Behind a servo motor's housing sits a bell for the rear bearing, resolver and connectors. Distances run rearward from its joint face; angles are seen from behind, with the connectors at 90°.
- Housing: 78.5 mm bore, O-ring, four M4 screws 12 mm long on 74 × 42.4 mm, heads 7.6 mm across and 2.2 mm high.
- Bearing: 35 mm outside, from -3.5 to 7.5 mm; slides on a 2 mm spring gap; 8 mm wide tolerance ring around it. 155 N across.
- Resolver: 36.8 mm, seated at 11.5 mm, clamped on its step at 19.5 mm, three M3 clamp screws at radius 21.5 mm. Its nut ends at 33.5 mm.
- Protective earth: a lug under an M4 screw at radius 29 mm, 195°.
- Two winding sockets, plugged from behind, end at 4.7 mm, at radius 26.7 mm: 6 × 16.6 mm at 135°, 6 × 11.6 mm at 75°. Their plugs' latches reach out to radius 31.1 mm.
- Two connectors: 14.5 mm back, 15.5 mm either side of centre, M2.5 screws on 19.8 mm squares, earthed by their seat. Their leads go in with the plugs on, the largest 16.6 × 7.4 mm.
- Cover: 73.96 mm spigot, O-ring, M3 screws on 40 × 74.6 mm.
- IP54; 10,000 a year.

So many seats and openings in one small part suit a die casting in A380, machined only where something fits. A 3 mm web joins the bearing hub to the wall, and two windows in it take the winding's sockets and the plugs' latches, with at least 0.9 mm to spare at each end of a socket. The earth lug has a machined boss on the web.

The bearing bore is 35.02 mm, so the outer ring can slide, and a groove of 36.5 mm takes the tolerance ring. A floor 2 mm thick parts the spring's seat from the resolver's, which is bored to 36.84 mm.

The M4 screws pass through ears 4 mm thick. Behind each, a scoop 8 mm across and 16 mm long gives room for the head and opens sideways, so that the whole screw, 14.2 mm with its head, can go in from there. The top is milled into one flat pad for both connectors and stays bare, so it earths them; a 19 mm hole under each takes the leads and lets their plugs through. All tapped holes are blind. The length is 33.5 mm, level with the resolver's nut.

The part in CadQuery (millimetres):

```python
"""Rear bell. z = 0 is its joint face, and z points to the rear.
Names that end in _AT count from the motor's flange face, which lies HOUSING_L ahead of the joint face."""

import math
import cadquery as cq

FLANGE = 84
HALF = FLANGE / 2
STOCK, LEAD_IN, EDGE_BREAK, EDGE_R, BLEND_R = 0.5, 0.5, 0.3, 1, 1.5
DRAFT, CORE_DRAFT = 0.7, 2
RIB_T = 3
HOUSING_L = 110.5
FLAT_W = 50
REAR_BEARING, REAR_BEARING_AT = (15, 35, 11, 21.4), 107
REAR_SEAT_PLAY = 0.02
WAVE_GAP = 2
SLEEVE_D = 36.5
SLEEVE_W = 8
SLEEVE_AT = REAR_BEARING_AT + 1.5
BELL_L, EAR_T, SIDE_W, PAD_W, PAD_TOP = 33.5, 4, 34, 58, 43
CORNER_R, SIDE_ROOT, PAD_ROOT, FOOT_ROOT = 42, 36.5, 30, 34
BELL_SCREW_GRID, SCOOP_D, SCOOP_END = (74, 42.4), 8, 20
SPIGOT_D, SPIGOT_L, SPIGOT_ID, SPIGOT_PLAY = 78.5, 4.5, 71, 0.04
WEB_FROM, WEB_TO, ROOM_D = 2, 5, 73.4
REAR_HUB_D, TAIL_HOLE = 43, 27
WINDOW_IN, WINDOW_OUT, WINDOW_PLAY = 23, 32.2, 1  # round the stator's two sockets
CLAMP_R, CLAMP_ANGLES, BOSS_D = 21.5, (105, 225, 345), 7.5
EARTH_R = 29
EARTH_ANGLE = 195
LEAD_HOLE, LEAD_HOLE_DEPTH = 19, 19
FOOT_CORE, SCREW_CORE = (4.8, 18), (2.5, 7.5)  # diameter and depth of the cored holes
GROOVE_W = 2
GROOVE_DEPTH = 1.15
GROOVE_FROM = 1
RING_LEAD = 1.1
COVER_SPIGOT_D = 74
COVER_SCREW_GRID = (40, 74.6)
COVER_TAP = (3, 2.5, 7, 8)
CLAMP_TAP = (3, 2.5, 8, 9.5)
EARTH_TAP = (4, 3.3, 8, 10)
PAD_TAP = (2.5, 2.05, 4.1, 4.8)
CLEAR_M4 = 4.5
TEETH = 12
FIRST_TOOTH = 150
SECTOR = 360 / TEETH
PIN_STEP = SECTOR / 2
PHASE_PLUG = (3, 5, 6, 14, 8, 7)
SENSOR_PLUG = (2, 5, 6, 14, 8, 7)
POWER_ANGLE = FIRST_TOOTH - PIN_STEP
SIGNAL_ANGLE = FIRST_TOOTH - 5 * PIN_STEP
SOCKET_WALL = 0.8
RESOLVER_D = 36.8
RESOLVER_AT = 122
RESOLVER_STEP = 8
RESOLVER_PLAY = 0.04
CLAMP_BITE = 0.2
REAR_HUB_TOP = RESOLVER_AT + RESOLVER_STEP - CLAMP_BITE - HOUSING_L
PLUG_AT, PLUG_Y = 125, 15.5
BASE_GRID = 19.8


def slope(degrees):
    return math.tan(math.radians(degrees))


def polar(radius, degrees):
    return radius * math.cos(math.radians(degrees)), radius * math.sin(math.radians(degrees))


def grid(across, up):
    return [(i * across / 2, j * up / 2) for i, j in ((1, 1), (-1, 1), (-1, -1), (1, -1))]


def level(z):
    return cq.Workplane("XY", origin=(0, 0, z))


def outline(corners):
    """A closed sketch through corners (u, v); a third number rounds that corner."""
    sketch = cq.Sketch().polygon([c[:2] for c in (*corners, corners[0])])
    for u, v, radius in (c for c in corners if len(c) == 3):
        sketch = sketch.reset().vertices(cq.selectors.NearestToPointSelector((u, v, 0))).fillet(radius)
    return sketch.reset()


def half_section(corners):
    """Corners (radius, z), to be revolved about z."""
    return cq.Workplane("XZ").placeSketch(outline(corners))


def rounded_rect(width, height, radius):
    return cq.Sketch().rect(width, height).vertices().fillet(radius).reset()


def annulus(outer, inner, z=0):
    return level(z).circle(outer / 2).circle(inner / 2)


def tapped_holes(places, thread, drill, thread_depth, drill_depth):
    """Blind tapped holes, from the places' workplane downward, with the drill's point."""
    hole = half_section([(0, 0), (thread / 2, 0), (thread / 2, -thread_depth), (drill / 2, -thread_depth),
                         (drill / 2, -drill_depth), (0, -drill_depth - 0.3 * drill)]).revolve().val()
    return places.eachpoint(lambda loc: hole.moved(loc), True)


def spigot_turned(bore):
    """The spigot for that bore, from its tip to the joint face."""
    radius = (bore - SPIGOT_PLAY) / 2
    return [(radius - 0.4, -SPIGOT_L), (radius, 0.4 - SPIGOT_L), (radius, 0)]


def spigot_groove(bore):
    return annulus(bore + 1, bore - 2 * GROOVE_DEPTH, -GROOVE_FROM)


REAR_SEAT_R = (REAR_BEARING[1] + REAR_SEAT_PLAY) / 2
REAR_SEAT_END = REAR_BEARING_AT + REAR_BEARING[2] + WAVE_GAP - HOUSING_L
RESOLVER_SEAT_R, RESOLVER_SEAT = (RESOLVER_D + RESOLVER_PLAY) / 2, RESOLVER_AT - HOUSING_L
BEARING_BORED = [(REAR_SEAT_R + LEAD_IN, -SPIGOT_L), (REAR_SEAT_R, LEAD_IN - SPIGOT_L), (REAR_SEAT_R, REAR_SEAT_END),
                 (TAIL_HOLE / 2, REAR_SEAT_END), (TAIL_HOLE / 2, RESOLVER_SEAT + 1)]
RESOLVER_BORED = [(COVER_SPIGOT_D / 2 + LEAD_IN, BELL_L), (COVER_SPIGOT_D / 2, BELL_L - RING_LEAD), (COVER_SPIGOT_D / 2, BELL_L - SPIGOT_L - 0.5),
                  (ROOM_D / 2, BELL_L - SPIGOT_L - 1.5), (ROOM_D / 2, REAR_HUB_TOP), (RESOLVER_SEAT_R + EDGE_BREAK, REAR_HUB_TOP),
                  (RESOLVER_SEAT_R, REAR_HUB_TOP - EDGE_BREAK), (RESOLVER_SEAT_R, RESOLVER_SEAT), (TAIL_HOLE / 2 - 0.5, RESOLVER_SEAT)]
SLEEVE_GROOVE = (SLEEVE_AT - HOUSING_L - 0.1, SLEEVE_AT - HOUSING_L + SLEEVE_W + 0.1)
STATOR_SOCKETS = [(PHASE_PLUG, POWER_ANGLE), (SENSOR_PLUG, SIGNAL_ANGLE)]
PLUG_PLACES = [(side * PLUG_Y, PLUG_AT - HOUSING_L) for side in (-1, 1)]
PAD_SCREWS = [(u + du, z + dz) for u, z in PLUG_PLACES for du, dz in grid(BASE_GRID, BASE_GRID)]


def socket_length(poles, pitch, *_):
    return poles * pitch + 2 * SOCKET_WALL


def bell_section(top_w, top_root, top, radius):
    """Narrow side flats, a foot and a top flat, joined by four arcs."""
    side, foot = SIDE_W / 2, FLAT_W / 2
    wire = (
        cq.Workplane("XY")
        .moveTo(-foot, -HALF)
        .lineTo(foot, -HALF)
        .lineTo(foot, -FOOT_ROOT)
        .radiusArc((SIDE_ROOT, -side), -CORNER_R)
        .lineTo(HALF, -side)
        .lineTo(HALF, side)
        .lineTo(SIDE_ROOT, side)
        .radiusArc((top_w / 2, top_root), -CORNER_R)
        .lineTo(top_w / 2, top)
        .lineTo(-top_w / 2, top)
        .lineTo(-top_w / 2, top_root)
        .radiusArc((-SIDE_ROOT, side), -CORNER_R)
        .lineTo(-HALF, side)
        .lineTo(-HALF, -side)
        .lineTo(-SIDE_ROOT, -side)
        .radiusArc((-foot, -FOOT_ROOT), -CORNER_R)
        .close()
        .val()
    )
    return cq.Sketch().face(wire).vertices().fillet(radius).reset()


def bell_scoops():
    """Room for the four screw heads behind the ears; it opens toward the sides."""
    scoop = half_section([(0, EAR_T), (SCOOP_D / 2, EAR_T), (SCOOP_D / 2, SCOOP_END, EDGE_R), (0, SCOOP_END + 0.5)]).revolve().val()
    return level(0).pushPoints(grid(*BELL_SCREW_GRID)).eachpoint(lambda loc: scoop.moved(loc), True)


def bell_skin():
    section = bell_section(PAD_W, PAD_ROOT, PAD_TOP + STOCK + 0.3, EDGE_R)
    skin = level(-STOCK).placeSketch(section).extrude(BELL_L + 2 * STOCK, taper=DRAFT)
    ears = level(-STOCK).placeSketch(rounded_rect(FLANGE, FLAT_W, EDGE_R)).extrude(EAR_T + STOCK, taper=DRAFT)
    spigot = level(-STOCK).circle(SPIGOT_D / 2 + STOCK).extrude(-SPIGOT_L, taper=CORE_DRAFT)
    return skin.union(ears).union(spigot)


def bell_front_core():
    tip, seat, hub = -SPIGOT_L - STOCK, REAR_BEARING[1] / 2 - STOCK, REAR_HUB_D / 2
    core = half_section([(0, tip), (seat + 0.2, tip), (seat - 0.35, REAR_SEAT_END - STOCK, STOCK), (0, REAR_SEAT_END - STOCK)]).revolve()
    ring = half_section([(hub - 0.4, tip), (SPIGOT_ID / 2 + 0.4, tip), (SPIGOT_ID / 2, WEB_FROM, EDGE_R), (hub, WEB_FROM, EDGE_R)]).revolve()
    foot_holes = (
        level(-STOCK)
        .pushPoints(grid(*COVER_SCREW_GRID)[2:])
        .circle(FOOT_CORE[0] / 2)
        .extrude(FOOT_CORE[1], taper=CORE_DRAFT)
    )
    return core.union(ring).union(foot_holes)


def bell_rear_core():
    hole, seat, hub, wall = TAIL_HOLE / 2 - STOCK, RESOLVER_D / 2 - STOCK, REAR_HUB_D / 2, ROOM_D / 2 - 0.15
    floor, top, rear = REAR_SEAT_END - STOCK, REAR_HUB_TOP + STOCK, BELL_L + STOCK
    core = half_section([(0, top), (hub, top), (hub + (top - WEB_TO) * slope(CORE_DRAFT), WEB_TO, EDGE_R),
                         (wall - (rear - WEB_TO) * slope(CORE_DRAFT / 2), WEB_TO, EDGE_R), (wall, rear), (0, rear)]).revolve()
    # Bosses for the resolver's clamps and the earth screw; all but the one under the pad stand on a rib
    bosses = (
        level(WEB_TO - 1)
        .pushPoints([*[polar(CLAMP_R, a) for a in CLAMP_ANGLES], polar(EARTH_R, EARTH_ANGLE)])
        .circle(BOSS_D / 2 + 0.6)
        .extrude(top - WEB_TO + 1, taper=CORE_DRAFT)
    )
    core = core.cut(bosses)
    rib = (
        cq.Workplane("XY", origin=((hub + wall) / 2, 0, WEB_TO - 1))
        .rect(wall - hub + 2, RIB_T + 0.5)
        .extrude(top - WEB_TO - 2, taper=CORE_DRAFT)
    )
    for angle in (*CLAMP_ANGLES[1:], EARTH_ANGLE):
        core = core.cut(rib.rotate((0, 0, 0), (0, 0, 1), angle))
    core = core.union(
        half_section([(0, floor), (hole - 0.2, floor), (hole + 0.1, RESOLVER_SEAT + STOCK), (seat - 0.3, RESOLVER_SEAT + STOCK, STOCK),
                      (seat + 0.2, top), (0, top)]).revolve()
    )
    # Windows for the phase socket and the thermistor's socket
    for plug, angle in STATOR_SOCKETS:
        window = (
            cq.Workplane("XY", origin=((WINDOW_IN + WINDOW_OUT) / 2, 0, WEB_TO))
            .placeSketch(rounded_rect(WINDOW_OUT - WINDOW_IN, socket_length(*plug) + 2 * WINDOW_PLAY, BLEND_R))
            .extrude(WEB_FROM - WEB_TO, taper=CORE_DRAFT)
        )
        core = core.union(window.rotate((0, 0, 0), (0, 0, 1), angle))
    screw_holes = (
        level(rear)
        .pushPoints(grid(*COVER_SCREW_GRID))
        .circle(SCREW_CORE[0] / 2)
        .extrude(-SCREW_CORE[1], taper=CORE_DRAFT / 2)
    )
    return core.union(screw_holes)


def bell_lead_holes():
    return (
        cq.Workplane("XZ", origin=(0, PAD_TOP + 1, 0))
        .pushPoints(PLUG_PLACES)
        .circle(LEAD_HOLE / 2)
        .extrude(LEAD_HOLE_DEPTH, taper=CORE_DRAFT)
    )


def bell_casting():
    return bell_skin().cut(bell_scoops()).cut(bell_front_core()).cut(bell_rear_core()).cut(bell_lead_holes())


front, rear = -SPIGOT_L - 1, BELL_L + 1
front_turned = half_section([(0, front), (FLANGE, front), (FLANGE, 0), *spigot_turned(SPIGOT_D)[::-1], *BEARING_BORED,
                             (0, RESOLVER_SEAT + 1)]).revolve()
rear_turned = half_section([(0, rear), (FLANGE, rear), (FLANGE, BELL_L), *RESOLVER_BORED, (0, RESOLVER_SEAT)]).revolve()
bell = (
    bell_casting()
    .cut(front_turned)
    .cut(rear_turned)
    .cut(spigot_groove(SPIGOT_D).extrude(-GROOVE_W))
    .cut(annulus(SLEEVE_D, TAIL_HOLE, SLEEVE_GROOVE[0]).extrude(SLEEVE_GROOVE[1] - SLEEVE_GROOVE[0]))
    .cut(level(0).pushPoints(grid(*BELL_SCREW_GRID)).circle(CLEAR_M4 / 2).extrude(EAR_T + 1))
    .cut(tapped_holes(level(BELL_L).pushPoints(grid(*COVER_SCREW_GRID)), *COVER_TAP))
    .cut(tapped_holes(level(REAR_HUB_TOP).pushPoints([polar(CLAMP_R, a) for a in CLAMP_ANGLES]), *CLAMP_TAP))
    .cut(tapped_holes(level(REAR_HUB_TOP).pushPoints([polar(EARTH_R, EARTH_ANGLE)]), *EARTH_TAP))
)
# Connector pad
pad_face = cq.Workplane("ZX", origin=(0, PAD_TOP, 0))
bell = (
    bell
    .cut(cq.Workplane("XY", origin=(0, PAD_TOP + 1, BELL_L / 2)).box(FLANGE, 2, 2 * BELL_L))
    .cut(tapped_holes(pad_face.pushPoints([(z, u) for u, z in PAD_SCREWS]), *PAD_TAP))
)

result = bell
```
